Two of these hold the landing legs of a 5 kg camera drone, one on each side. The origin is on the underside of the frame plate, where the leg's axis meets it; x points outboard.

The leg is a 25 mm tube that splays 26 degrees outboard. Its upper end is 12.6 mm down the axis from the origin, and a 3.2 mm hole crosses it fore and aft at 24.6 mm. Four M3 screws go up through the plate into metal bars above it, at x −9 and 28, 15.5 mm fore and aft. In a hard landing, 75 N pushes up at the skid, 135 mm outboard. Legs should come off for repair. It is used outdoors. Eighty a year.

The landing load makes 75 N × 135 mm = 10 N m at the plate, so this piece is mainly a bending joint. ASA stands sunlight, and at eighty a year printing beats any mould.

It prints on its flange, so the layers lie across the leg's pull and the barrel needs enough section. At 31 mm outside and 25.2 inside it has about 1,650 mm³, and 9.9 N m just under the flange gives 6 MPa, modest even between layers.

The flange is 48 x 42 x 6 mm. It bears on its outboard edge while the inboard screws pull: 75 × 101.5 / 42.5 = 180 N, or 90 N each.

The barrel takes in 32 mm of tube with 0.2 mm of play and ends in a step, so landing loads push on the tube's end and not on the bolt. One M3 bolt across, with its nut held in a pocket, keeps the leg in and lets it come off with one tool.

The model, in CadQuery:

```python
"""Leg socket. Hangs from the lower plate at z = 0, with the leg's axis through the origin."""

import math
import cadquery as cq

CLEAR = {2: 2.4, 2.5: 2.9, 3: 3.4, 4: 4.5}
NUT = {2.5: (5, 2), 3: (5.5, 2.4), 4: (7, 3.2)}  # across flats, height
LOWER_Z = 289
TUBE_D = 25
BOLT_SEAT = 15
SPLAY = 26
FOOT_D = 25
SKID_Z = FOOT_D / 2
LEG_FROM, LEG_LENGTH, LEG_BOLT = 10, 285, 283
LEG_TOP = (LOWER_Z - SKID_Z) / math.cos(math.radians(SPLAY))
SOCKET_D, SOCKET_MOUTH, SOCKET_FLANGE, SOCKET_PLAY = 31, 263, (48, 42, 6), 0.2
SOCKET_SCREW_X = (-9, 28)
BEAM_Y = 15.5
SOCKET_SCREWS = [(x, y) for x in SOCKET_SCREW_X for y in (-BEAM_Y, BEAM_Y)]


def rod(y, d, length):
    """A cylinder along the leg bolt, from y towards +y."""
    return cq.Workplane("XZ", origin=(0, y, LEG_BOLT)).circle(d / 2).extrude(-length)


def nut_pocket(y, d, depth):
    """Holds a nut against turning; the way to it is round."""
    flats, height = NUT[d]
    pocket = (
        cq.Workplane("XZ", origin=(0, y, LEG_BOLT))
        .polygon(6, 2 * (flats + 0.2) / math.sqrt(3))
        .extrude(-height)
    )
    return pocket.union(rod(y + height, flats * 1.16 + 0.4, depth))


def on_leg(body):
    """Moves a body from the leg's own frame to its place under the plate."""
    return body.translate((0, 0, -LEG_TOP)).rotate((0, 0, 0), (0, 1, 0), -SPLAY)


length, width, thick = SOCKET_FLANGE
end, r = LEG_FROM + LEG_LENGTH, (TUBE_D + SOCKET_PLAY) / 2

socket = (
    cq.Workplane("XY", origin=(0, 0, SOCKET_MOUTH))
    .circle(SOCKET_D / 2)
    .extrude(60)
    .union(rod(-SOCKET_D / 2 - 0.5, 9, SOCKET_D + 2))
)
flange = (
    cq.Workplane("XY")
    .center(sum(SOCKET_SCREW_X) / 2, 0)
    .rect(length, width)
    .extrude(-thick)
    .edges("|Z")
    .fillet(5)
)
bore = (
    cq.Workplane("XZ")
    .polyline([
        (0, SOCKET_MOUTH),
        (r + 0.6, SOCKET_MOUTH),
        (r, SOCKET_MOUTH + 0.6),
        (r, end),
        (r - 2, end),
        (r - 2, end + 30),
        (0, end + 30),
    ])
    .close()
    .revolve(360, (0, 0, 0), (0, 1, 0))
)
screws = cq.Workplane("XY").pushPoints(SOCKET_SCREWS).circle(CLEAR[3] / 2).extrude(-thick)

result = (
    on_leg(socket)
    .cut(cq.Workplane("XY").box(100, 100, 40, centered=(True, True, False)))
    .union(flange)
    .cut(on_leg(bore))
    .cut(on_leg(rod(-20, CLEAR[3], 40)))
    .cut(on_leg(rod(-BOLT_SEAT - 5, 6.4, 5)))
    .cut(on_leg(nut_pocket(BOLT_SEAT, 3, 5)))
    .cut(screws)
)
```
